This lid closes the mains module of a valve actuator (IP54, -30 to 50 °C, 10,000 a year). X runs from the cable end's outer face, Y from the centre line, Z from the base's rim; mm.

- Base: 94.5 x 66, corners R3, wall 3.4. A 2 mm sponge cord lies in a mid-wall groove, bottom at Z -2.6.
- Four 2.9 tapping screws rise through the board (top Z 1.6) at X 31 and 87, Y ±26, to Z 12.
- Pin, 3 mm, at (46.7, 18.8): shoulder Z 6.5, under a 0.5 washer and a foam seal 1.5 thick, 1 when squeezed.
- Its button: Z 14.5 to 23, corners (41, 9.5), (52, 9.5), (58, 34.5), (41, 34.5). It sinks 4.5, swings 10° anticlockwise and must lock against 10 N.
- Knob at (84.5, -16): 10 mm, 1.5 mm O-ring, 90° turn; lug 4 wide, radius 9.5, Z 14.8 to 16.3.
- Cable cap: 26 wide about Y 14.5, to X 16.5.
- Add-on switch: clips into both long sides at X 61.5, 66, 76.5 and 88.
- The base's raised panel on the cable end, 0.5 proud at Y -28 to -3, runs on up to Z 4.

Mains parts call for a flame-retardant plastic, so the cover is injection moulded in PC-ABS V0, with 2.2 mm walls and 1° of draft. A 1 mm tongue under the rim enters the base's groove and squeezes the cord from 2 to 1.4 mm.

Four posts reach down to the board and clamp it when the screws draw up. Each screw has about 10 mm of plastic to bite in.

The button sinks into a pocket with its floor at Z 10, which ends the stroke. The pin passes through a 3.8 mm hole there, and its seal presses on the underside. A ledge at Z 17.7 locks the swung button. It is an undercut, so the pocket runs out through the side wall and a slide in the mould forms it.

The knob's O-ring sits in a 12.3 mm bore, with a 20° cone below to lead it in. Two posts stop the knob's lug 90° apart. The end is notched 0.6 mm narrower than the soft cable cap, to grip it.

The part in FreeCAD (millimetres):

```python
"""Module cover. The brief's X 0 is at x = -141 here, and its Z 0 at z = 75."""

import FreeCAD as App
import Part
from FreeCAD import Vector
from math import cos, radians, sin, tan


def polar(r, angle, about=(0, 0)):
    return about[0] + r * cos(radians(angle)), about[1] + r * sin(radians(angle))


def paired(*points):
    """The points and their mirror images across the centre line."""
    return [*points, *((x, -y, *r) for x, y, *r in reversed(points))]


PINION = 12
STAGES = [(1.5, 66, 0.1), (1, 60, 0.12), (0.7, 68, 0.15), (0.6, 66, 0.18), (0.6, 54, 0.2), (0.5, 56, 0.2)]
BEARINGS = [195, 200, 118, 67, 10, -50]  # the way from each wheel to its pinion
AXES = [(0, 0)]
for (module, count, _), way in zip(STAGES, BEARINGS):
    AXES.append(polar(module * (count + PINION) / 2, way, AXES[-1]))
RELEASE = AXES[4]
AXLE_D = [None, 6, 4, 3, 3, 3, 2.3]
STROKE = 4.5
MOD_X, MOD_Y, MOD_R, SEAM_Z, MOD_TOP, SKIN = (-141, -46.5), 33, 3, 75, 96, 2.2
MODULE = paired((MOD_X[1], MOD_Y, MOD_R), (MOD_X[0], MOD_Y, MOD_R))
SEAM_GAP = 0.2
BASE_WALL, CORD_D, CORD_SQUEEZE, RIM_GROOVE, TONGUE_T = 3.4, 2, 0.6, (1.6, 2.6), 1  # the cover's tongue presses a sponge cord in the base's groove (wide, deep)
CORD_Z = SEAM_Z - RIM_GROOVE[1]
MOD_SCREWS = paired((-110, 26), (-54, 26))
NOTCHES_X = (-79.5, -75, -64.5, -53)
PANEL_Y = (-28, -3)
PANEL_Z = (68, 79)
CAP_X = (-149.5, -124.5)
CAP_Y = 14.5
CAP_W = 26
CAP_GRIP = CAP_W / 2 - 0.3
BUTTON_Z = (89.5, 98)
POCKET_Z = BUTTON_Z[0] - STROKE
POCKET = [(-103.5, 40.5), (-100, 20.5), (-100, 9.3, 2.5), (-88, 9.3, 2.5), (-81.5, 40.5)]  # runs out through the side wall, with room for the button to swing
LEDGE_X = -100.3
LEDGE_Y = 29.5
LEDGE_Z = 92.7
ROD_D = AXLE_D[4]
KNOB, KNOB_D, DIMPLE = (-56.5, -16), 10, (-89.5, 5)
GLAND_D, GLAND_Z = 12.3, (92.6, 94.6)  # room for the knob's O-ring
LEAD_Z = 91.5
LEAD_ANGLE = 20
KNOB_TURN, KNOB_LUG_W, KNOB_LUG_R = 90, 4, (7.1, 9.5)  # a lug on the knob turns between two posts of the cover
BOARD_T = 1.6
BOARD_TOP = SEAM_Z + BOARD_T
UP = Vector(0, 0, 1)


def outline(corners, grow, z):
    """A wire at z through (x, y) or (x, y, radius) corners, counterclockwise, moved outwards by grow."""
    points = [Vector(c[0], c[1], z) for c in corners]
    ways = [(b - a).normalize() for a, b in zip(points, points[1:] + points[:1])]
    bends = []
    for i, (_, _, *radius) in enumerate(corners):
        u, v = ways[i - 1], ways[i]
        p = points[i] + (u + v).cross(UP) * (grow / (1 + u.dot(v)))
        if radius:
            r, half = radius[0] + grow, u.getAngle(v) / 2
            reach = r * tan(half)
            middle = p + (v - u).normalize() * (r / cos(half) - r)
            bends.append((p - u * reach, middle, p + v * reach))
        else:
            bends.append((p, None, p))
    edges = []
    for (start, middle, end), following in zip(bends, bends[1:] + bends[:1]):
        if middle:
            edges.append(Part.Arc(start, middle, end).toShape())
        edges.append(Part.LineSegment(end, following[0]).toShape())
    return Part.Wire(edges)


def rectangle(xs, ys):
    (x0, x1), (y0, y1) = sorted(xs), sorted(ys)
    return [(x0, y0), (x1, y0), (x1, y1), (x0, y1)]


def prism(corners, z0, z1, draft=0, grow=0):
    """A solid on an outline from z0 to z1, up or down, narrowing by the draft."""
    base = outline(corners, grow, z0)
    if not draft:
        return Part.Face(base).extrude(Vector(0, 0, z1 - z0))
    end = outline(corners, grow - abs(z1 - z0) * tan(radians(draft)), z1)
    return Part.makeLoft([base, end], True, True)


def rods(places, d, z0, z1, draft=0):
    """Round solids from z0 to z1, up or down, narrowing by the draft."""
    height, way = abs(z1 - z0), Vector(0, 0, z1 - z0)
    if not draft:
        return [Part.makeCylinder(d / 2, height, Vector(x, y, z0), way) for x, y in places]
    end = d / 2 - height * tan(radians(draft))
    return [Part.makeCone(d / 2, end, height, Vector(x, y, z0), way) for x, y in places]


def cap_notch(z0, z1):
    return prism(rectangle((MOD_X[0] - 5, CAP_X[1] - 0.2), (CAP_Y - CAP_GRIP, CAP_Y + CAP_GRIP)), z0, z1, 1)


def rear_panel(z0, z1):
    return prism(rectangle((MOD_X[0] - 0.5, MOD_X[0] + 1.5), PANEL_Y), z0, z1, 1)


def rim_band(width, z0, z1):
    """A band along the middle of the base's wall."""
    outer = prism(MODULE, z0, z1, grow=(width - BASE_WALL) / 2)
    return outer.cut(prism(MODULE, z0, z1, grow=-(width + BASE_WALL) / 2))


def bevelled(drop):
    """All under the cover's top, whose long edges are bevelled."""
    y, z = MOD_Y - drop / 4, MOD_TOP - drop
    x = MOD_X[0] - 5
    corners = [(y + 2, 0), (y + 2, z - 3), (y - 4.5, z), (4.5 - y, z), (-y - 2, z - 3), (-y - 2, 0), (y + 2, 0)]
    return Part.Face(Part.makePolygon([Vector(x, *c) for c in corners])).extrude(Vector(-x, 0, 0))


low, tip = SEAM_Z + SEAM_GAP, CORD_Z + CORD_D - CORD_SQUEEZE
post = prism(rectangle((KNOB_LUG_W / 2, KNOB_LUG_W / 2 + 2), (KNOB_LUG_R[0], KNOB_LUG_R[1] + 0.5)), LEAD_Z - 1.4, MOD_TOP)

pocket = prism(POCKET, MOD_TOP, POCKET_Z, 1, 0.6)
pocket = pocket.cut(prism(rectangle((MOD_X[0], LEDGE_X), (LEDGE_Y, 2 * MOD_Y)), LEDGE_Z, MOD_TOP, 1))

room = prism(MODULE, low, MOD_TOP, 1, -SKIN).common(bevelled(SKIN))
room = room.cut(prism(POCKET, MOD_TOP, POCKET_Z - 2, 1, 2.6))
room = room.cut(rods(MOD_SCREWS, 6.4, MOD_TOP, BOARD_TOP, 0.6))
room = room.cut(rods([KNOB], GLAND_D + 3.2, LEAD_Z, MOD_TOP))
for side in (post, post.mirror(Vector(0, 0, 0), Vector(1, 0, 0)).rotated(Vector(0, 0, 0), UP, KNOB_TURN)):
    room = room.cut(side.translated(Vector(*KNOB, 0)))

cover = prism(MODULE, low, MOD_TOP, 1).common(bevelled(0)).removeSplitter()
# the rim of the top, without the two long ridges between the top and its bevels
rim = [
    e for e in cover.Edges
    if e.BoundBox.ZMin > MOD_TOP - 5 and not (e.BoundBox.XLength > 50 and e.CenterOfMass.z > MOD_TOP - 0.1)
]
cover = cover.makeFillet(1.5, rim)
cover = cover.fuse(rear_panel(low, PANEL_Z[1])).removeSplitter()
cover = cover.cut(room)
cover = cover.fuse(rim_band(TONGUE_T, tip, low)).removeSplitter()
cover = cover.cut(pocket)
cover = cover.cut(rods([RELEASE], ROD_D + 0.8, POCKET_Z - 2, POCKET_Z))
cover = cover.cut(rods([KNOB], KNOB_D + 0.3, GLAND_Z[1], MOD_TOP))
cover = cover.cut(rods([KNOB], GLAND_D, *GLAND_Z))
cover = cover.cut(rods([KNOB], GLAND_D, GLAND_Z[0], LEAD_Z, -LEAD_ANGLE))
cover = cover.cut(rods(MOD_SCREWS, 2.4, BOARD_TOP, MOD_TOP - SKIN - 1, 0.5))
for x, side in ((x, side) for x in NOTCHES_X for side in (1, -1)):  # seats for the clips of an add-on switch
    cover = cover.cut(prism(rectangle((x - 1.8, x + 1.8), (side * (MOD_Y - 1.5), side * 40)), MOD_TOP, MOD_TOP - 7, 1))
    cover = cover.cut(prism(rectangle((x - 1.2, x + 1.2), (side * (MOD_Y - 1), side * 40)), MOD_TOP, MOD_TOP - 16, 1))
cover = cover.cut(Part.makeSphere(6, Vector(*DIMPLE, MOD_TOP + 5.2)))
cover = cover.cut(cap_notch(tip, MOD_TOP))

result = cover.removeSplitter()
Part.show(result)
```
